A slit valve's gate sits on a stem that lifts and then rocks about a pivot to press the gate on its seat. Heights are from the cam roller's axis at the stem's tail.

- Loads: 3.84 kN at the tail, pivot at 144, 3.8 kN from the gate at 289.5; 750,000 cycles.
- The seat stops the gate 1.6 mm short of its free position. The stem's spring must then press with over 2 kN.
- Tail: roller 19 mm across and 12 wide on a 6 mm pin; a 12 mm cam reaches up to 28. Open, the tail stands 4 mm forward in a 35 mm bore.
- From below come a bellows ring (bore 32, from 124 to 133.5, with O-ring), a block (bore 30, from 107, 6 mm key) and an M30x1.5 locknut 7 high.
- Above, the stem passes a 39 mm bellows without contact.
- Top: welded at 244.5 to a carrier 25 mm deep, leaning 0.8 degrees forward.
- Vacuum, chlorine traces, 150 °C bake.
- 300 a year.

This shaft is also the valve's closing spring, so it needs strength with some give. I turn it from 17-4PH, a strong stainless steel that can be welded, and mill the fork, keyway and flats.

- **Steps.** Diameters grow upward, 26, 27.5, 30, 32 and 36 mm, so everything slides on from below. The 32 mm seal seat is larger than the thread and keyed journal, whose edges therefore miss the O-ring.
- **Collar.** It clamps the bellows ring. At its lower end the bending passes into the 32 mm seat, which sees 3,800 x 156 / 3,217 = 184 MPa.
- **Upper shaft, 28 mm.** It does much of the bending. I estimate 2.6 to 2.9 kN on the seat, to be tested.
- **Weakest place.** The pivot's force reaches the stem through the block, so the 30 mm journal at the block's top sees up to 3,800 x 165.5 / 2,651 = 237 MPa at full load.
- **Tail.** At 26 mm it keeps 0.6 mm from the bore when it stands forward. The 12.2 mm fork slot takes roller and cam.
- **Top.** Two flats taper it to 25 mm, and the end is cut at 0.8 degrees.

The part in CadQuery (millimetres):

```python
"""Stem."""

import cadquery as cq

PLAY = 0.04  # off the shaft of a slip fit
BONNET_Z = 304
CARRIER_W = 25
CARRIER_Z = 386
STUB_H = 2.5
WELD_Z = CARRIER_Z - STUB_H
LEAN = 0.8
TAIL_Z = 139
CAM_ROLLER_W = 12
CAM_PIN_HOLE = 6
HAT_ROOF = 9.5
BELLOWS_L = 38
LIP_H = 1.5
BELLOWS_Z = BONNET_Z + HAT_ROOF - LIP_H - BELLOWS_L
END_RING_T = 9.5
END_RING_Z = BELLOWS_Z - LIP_H - END_RING_T
BLOCK_T = 17
BLOCK_Z = END_RING_Z - BLOCK_T
KEY_W = 6
KEY_L = 12
KEY_SUNK = 3.5
NUT_H = 7
NUT_THREAD = 30
KEY_Z = BLOCK_Z + BLOCK_T - 1 - KEY_L / 2
STEM_D, FLAT_L, STEM_L = 28, 64, WELD_Z - TAIL_Z
COLLAR_D, COLLAR_L, COLLAR_CONE, SEAL_D, JOURNAL_D, SHANK_D, TAIL_D = 36, 34, 10, 32, 30, 27.5, 26
TAIL_END, TAIL_L, FORK_W, FORK_L = 10, 45, CAM_ROLLER_W + 0.2, 29


def stem_outline():
    """From the fork's end to the weld, with stock for its slant."""
    nut, seal, collar = BLOCK_Z - TAIL_Z, END_RING_Z - TAIL_Z, END_RING_Z + END_RING_T - TAIL_Z
    tail, shank, thread, journal, seat = TAIL_D / 2, SHANK_D / 2, NUT_THREAD / 2, (JOURNAL_D - PLAY / 2) / 2, (SEAL_D - PLAY) / 2
    return [(tail - 1, -TAIL_END), (tail, 1 - TAIL_END), (tail, TAIL_L), (shank, TAIL_L + 5),
            (shank, nut - NUT_H - 2), (thread, nut - NUT_H - 0.75), (thread, nut - 1), (shank, nut - 1), (shank, nut + 2),
            (journal, nut + 2), (journal, seal + 0.3), (seat, seal + 2.5), (seat, collar), (COLLAR_D / 2, collar),
            (COLLAR_D / 2, collar + COLLAR_L), (STEM_D / 2, collar + COLLAR_L + COLLAR_CONE), (STEM_D / 2, STEM_L + 0.5)]


outline, top = stem_outline(), STEM_L + 0.5
stem = (
    cq.Workplane("XZ")
    .polyline([(0, -TAIL_END), *outline, (0, top)])
    .close()
    .revolve(360, (0, 0, 0), (0, 1, 0))
)

# two flats taper the stem to the carrier's width
flat = (
    cq.Workplane("YZ")
    .polyline([(STEM_D / 2, top - FLAT_L), (STEM_D / 2, top), (CARRIER_W / 2, top)])
    .close()
    .extrude(STEM_D, both=True)
)
stem = stem.cut(flat).cut(flat.mirror("XZ"))

slant = (
    cq.Workplane("XY", origin=(0, 0, STEM_L))
    .transformed(rotate=(LEAN, 0, 0))
    .rect(2 * STEM_D, 2 * STEM_D)
    .extrude(STEM_D)
)
fork = cq.Workplane("XZ").slot2D(2 * FORK_L + FORK_W, FORK_W, 90).extrude(TAIL_D, both=True)
cam_pin_hole = cq.Workplane("YZ").circle(CAM_PIN_HOLE / 2).extrude(TAIL_D, both=True)
keyway = (
    cq.Workplane("YZ")
    .workplane(offset=JOURNAL_D / 2 - KEY_SUNK)
    .center(0, KEY_Z - TAIL_Z)
    .slot2D(KEY_L, KEY_W, 90)
    .extrude(KEY_W)
)

result = stem.cut(slant).cut(fork).cut(cam_pin_hole).cut(keyway)
```
